- The beam of a vacuum lifter has two parallel square tubes, 40 x 40 x 3 mm, with their centre lines 40 mm above and below the beam's axis. This part joins them at each end.
- Reserve vacuum at -0.85 bar is stored in the tubes. It must pass from one to the other, and the joint must be airtight.
- The tubes' ends may be cut as the joint asks.
- A sliding pad carrier has a key, 28 mm wide, in the gap between the tubes. At the end of its travel the key's tip is 820 mm from the beam's middle and must meet a stop there. It is pushed by hand.
- Nothing may reach beyond 900 mm from the middle, or stand proud of the tubes' front and back.
- Make 120 a year.

Using the beam's own tube for the bridge turns the beam into one closed ring. The S235 section, 40 x 40 x 3 mm, is sawn at 45 degrees at both ends and welded to tubes cut the same way.

The mitre leaves the full bore open round the corner, so no separate link is needed, and it leaves no open tube end to cap. Each corner is one seam on matching walls, which is easy to make airtight. The weld beads would stand proud of front and back and stop the pad carrier short, so on these faces the seams are welded through the full 3 mm wall and ground flush.

The bridge measures 80 mm on its centre line, equal to the tubes' spacing. Its inner face is 40 mm long and fills the gap between the tubes. Its outer face is 120 mm.

Set with its centre line 840 mm from the middle, it has its inner face at 820 mm, where the 28 mm key meets it squarely. The bridge is thus also the stop, and the beam ends at 860 mm.

The model, in build123d:

```python
"""End bridge, along y about its own middle; +z points away from the beam's middle."""

from build123d import *

TUBE, TUBE_WALL, TUBE_R, TUBE_U = 40, 3, 5, 40
length = 2 * TUBE_U

with BuildPart() as tube:
    with BuildSketch(Plane.XZ):
        RectangleRounded(TUBE, TUBE, TUBE_R)
        RectangleRounded(TUBE - 2 * TUBE_WALL, TUBE - 2 * TUBE_WALL, TUBE_R - TUBE_WALL, mode=Mode.SUBTRACT)
    extrude(amount=length / 2 + TUBE, both=True)
    for end in (-1, 1):
        split(bisect_by=Plane((0, end * length / 2, 0), z_dir=(0, end, -1)), keep=Keep.BOTTOM)

result = tube.part
```
